- First gear of a small servo, on the motor's shaft: 18,800 rpm free, 6.8 mN m at stall, reversing all the time.
- Datum: the motor's front face, z upward along the shaft.
- Shaft: 1.5 mm, knurled, ending at z 4.3. The motor's own boss reaches z 1.5.
- Wheel to drive: 54 teeth, module 0.3, 20 degrees, shift -0.45, z 2.8 to 3.6, 9.45 mm away; reduction 6:1.
- The pinion turns in a housing 4.3 mm across, closed at z 5.0 and open towards the wheel. It goes in from below, already on the motor.
- Light grease. 100,000 a year.

Six to one on a 54-tooth wheel means nine teeth, few enough for a hob to undercut them. A shift of +0.45 nearly cures that and balances the wheel's -0.45, so the centres stay at 9.45 mm. It also thickens the root: 2.2 mm across, which leaves 0.38 mm of wall round the bore.

The load is small, 6.8 / 1.35 = 5 N at the teeth, so brass C360 is enough. It is turned, drilled and hobbed. The bore is 1.45 mm, a press on the knurled shaft, with a chamfer at the end that goes on first.

It is 2 mm long against a wheel of 0.8, and reaches 0.5 mm below it and 0.7 above. The mesh stays full when the wheel floats, and the press gets more length. At 3.6 mm over the tips it passes through the housing with the motor.

CAD program (build123d, mm):

```python
"""Motor pinion. z = 0 is its lower end, 2.3 mm above the motor's front face."""

from math import acos, cos, pi, radians, sin, tan
from build123d import *

STAGES = [(0.3, 9, 54), (0.3, 12, 49), (0.4, 10, 36), (0.5, 10, 34)]
FORMS = [(20, 0.45, -0.45), (20, 0.35, -0.18), (25, 0.15, -0.15), (25, 0.25, -0.25)]
BACKLASH = [(0, 0.09), (0.04, 0.04), (0.03, 0.05), (0.02, 0.03)]  # mm off the tooth thickness of pinion and wheel; in this first pair the wheel gives it all
LARGEST_TIP = 17.6  # upper limit, far above this pinion's 3.57
BORE_CHAMFER = 0.1
MOTOR_PINION_L = 2
MOTOR_PINION_BORE = 1.45


def down(z, x=0, y=0):
    """Sketch plane for a feature that grows downward."""
    return Plane(origin=(x, y, z), x_dir=(1, 0, 0), z_dir=(0, 0, -1))


def tip_diameter(form):
    module, teeth, shift, *_ = form
    return min(module * (teeth + 2 + 2 * shift), LARGEST_TIP)


def pinion_form(stage):
    """Module, teeth, shift, pressure angle and backlash."""
    return STAGES[stage][0], STAGES[stage][1], FORMS[stage][1], FORMS[stage][0], BACKLASH[stage][0]


def gear_outline(form, thinner=0, tip_d=None, root_d=None):
    """Involute spur gear with a tooth on +X. The root fillets that the hob leaves aren't drawn"""
    module, teeth, shift, pressure_angle, backlash = form
    pitch_r, alpha = module * teeth / 2, radians(pressure_angle)
    base_r = pitch_r * cos(alpha)
    tip_r = (tip_d or tip_diameter(form)) / 2
    root_r = root_d / 2 if root_d else pitch_r + module * (shift - 1.25)
    foot_r = max(base_r, root_r)
    thickness = module * (pi / 2 + 2 * shift * tan(alpha)) - backlash - thinner

    def flank(r, centre, side):
        roll = acos(min(base_r / r, 1))
        turn = centre + side * (thickness / (2 * pitch_r) + tan(alpha) - alpha - tan(roll) + roll)
        return Vector(r * cos(turn), r * sin(turn))

    radii = [foot_r + (tip_r - foot_r) * (k / 4) ** 1.5 for k in range(5)]
    edges, step = [], 2 * pi / teeth
    for centre in (k * step for k in range(teeth)):
        for side in (-1, 1):
            edges.append(Edge.make_spline([flank(r, centre, side) for r in radii]))
            if root_r < foot_r:
                edges.append(Edge.make_line(flank(root_r, centre, side), flank(foot_r, centre, side)))
        edges.append(Edge.make_three_point_arc(flank(tip_r, centre, -1), flank(tip_r, centre, 0), flank(tip_r, centre, 1)))
        edges.append(Edge.make_three_point_arc(flank(root_r, centre, 1), flank(root_r, centre + step / 2, 0), flank(root_r, centre + step, -1)))
    return Face(Wire(edges))


def pinion_outline(stage, **sizes):
    return gear_outline(pinion_form(stage), **sizes)


teeth = pinion_outline(0)
with BuildPart() as pinion:
    with BuildSketch():
        add(teeth)
    extrude(amount=MOTOR_PINION_L)
    with Locations(down(0)):
        CounterSinkHole(MOTOR_PINION_BORE / 2, MOTOR_PINION_BORE / 2 + BORE_CHAMFER, counter_sink_angle=90)

result = pinion.part
```
